A control box on a hand-guided machine has a folded sheet body, open at both ends, 170 mm wide and 86.5 mm deep outside with 3 mm corner radii. This part closes the lower end and carries the cable socket. The socket has an M20 thread 10 mm long, with a 3 mm nut inside, and its centre is midway across the width and 42 mm from the back. A lid with a foam strip presses against the box's front, this part's front edge included. Somebody will sooner or later pull the cable with 400 N. The box must keep out workshop dust; 20 a year.

The outline is the body's own, 170 x 86.5 mm with 3 mm corners, so the plate caps the open end and can be welded all round and dressed flush. A 20.2 mm hole takes the socket.

The thickness is the real choice. Treat the plate as a strip across the 170 mm, less the hole. The body's 1.5 mm walls are too thin to clamp its ends, so a 400 N pull makes 400 x 170 / 4, or 17 N m, on 66 mm of width. At 3 mm that is about 170 MPa. Soft DC01 may start to yield at 140 MPa, but even then the strip folds only at about 490 N (4 x 140 x 66 x 3² / 4 / 170), and the weld along the back, left out here, helps it. At 1.5 mm the stress would be four times as much, and soft DC01 would stay bent.

The thicker plate also gives the lid's foam a 3 mm edge to seal on. Plate and nut together use 6 mm of the socket's 10 mm thread.

It is laser-cut flat, with no folds, and powder-coated together with the box once welded.

The model, in CadQuery:

```python
"""Button box floor."""

import cadquery as cq

SHEET = 1.5
BOX_W = 170
BOX_D = 86.5
BOX_END_T = 3
PLUG_OUT = 42
PLUG_HOLE = 20.2

BEND_R = SHEET
FOLD = BEND_R + SHEET
width = BOX_W
depth = BOX_D
hole = PLUG_HOLE
spots = [(0, PLUG_OUT)]

result = (
    cq.Workplane("XY")
    .center(0, depth / 2)
    .rect(width, depth)
    .extrude(BOX_END_T)
    .edges("|Z")
    .fillet(FOLD)
    .cut(cq.Workplane("XY").pushPoints(spots).circle(hole / 2).extrude(BOX_END_T))
)
```
